Two battery packs stand side by side in a tray on top of a drone and must not jump out of it. Design what holds them down.

Each pack is 96 mm wide, 210 mm long and 90 mm high, and weighs 3.05 kg. Their centres are 53.5 mm either side of the craft's centreline. Between them, on that centreline, stand two posts 10 mm thick with M5 threads in their tops, 65 mm before and behind the packs' middle. The posts end 4 mm above the packs. Foam pads of 80 × 22 × 6 mm go in that gap, one at each side of each post.

Reckon with 3 g upward, 90 N a pack. About 30 mm is free above. Packs are changed at the truck, so the fewer screws the better. 40 a year.

Two screws are enough if one plate bridges both packs. It is 200 × 154 mm, just large enough to cover all four pads, and rests on the posts, so the pads are always squeezed from 6 to 4 mm however hard the screws are turned.

Each pad pushes up with 45 N at 3 g. The plate is 2 mm thick, and two windows of 72 × 102 mm leave a 26 mm strip over each pair of pads. At the window's edge the lever is 37.5 mm: 45 × 37.5 / (26 × 2² / 6) = 97 MPa. Sheet of 7075-T6 bears that easily, and the windows save about 80 g.

Between the windows a bridge 32 mm wide ties the two ends together, so the holder is one piece to lift off. The plate is flat: it is laser-cut, deburred so that it doesn't scratch the packs, and anodised.

CAD program (FreeCAD, mm):

```python
"""Battery holder."""

import FreeCAD as App
import Part
from FreeCAD import Vector

CLEAR = {3: 3.4, 4: 4.5, 5: 5.5, 6: 6.6, 8: 8.4}
WINDOW_R = 8
BATTERY_POSTS = (-65, 65)
HOLDER = (200, 154, 2)


def rounded_plate(x, y, width, length):
    corner = Vector(x - width / 2, y - length / 2, 0)
    plate = Part.makeBox(width, length, HOLDER[2], corner)
    uprights = [e for e in plate.Edges if e.BoundBox.ZLength > HOLDER[2] / 2]
    return plate.makeFillet(WINDOW_R, uprights)


def holes(points, d):
    return [Part.makeCylinder(d / 2, HOLDER[2], Vector(x, y, 0)) for x, y in points]


def windows(rows):
    return [rounded_plate(*row) for row in rows]


holder = rounded_plate(0, 0, *HOLDER[:2])
holder = holder.cut(windows([(s * 52, 0, 72, 102) for s in (-1, 1)]))
holder = holder.cut(holes([(0, y) for y in BATTERY_POSTS], CLEAR[5]))

result = holder
Part.show(result)
```
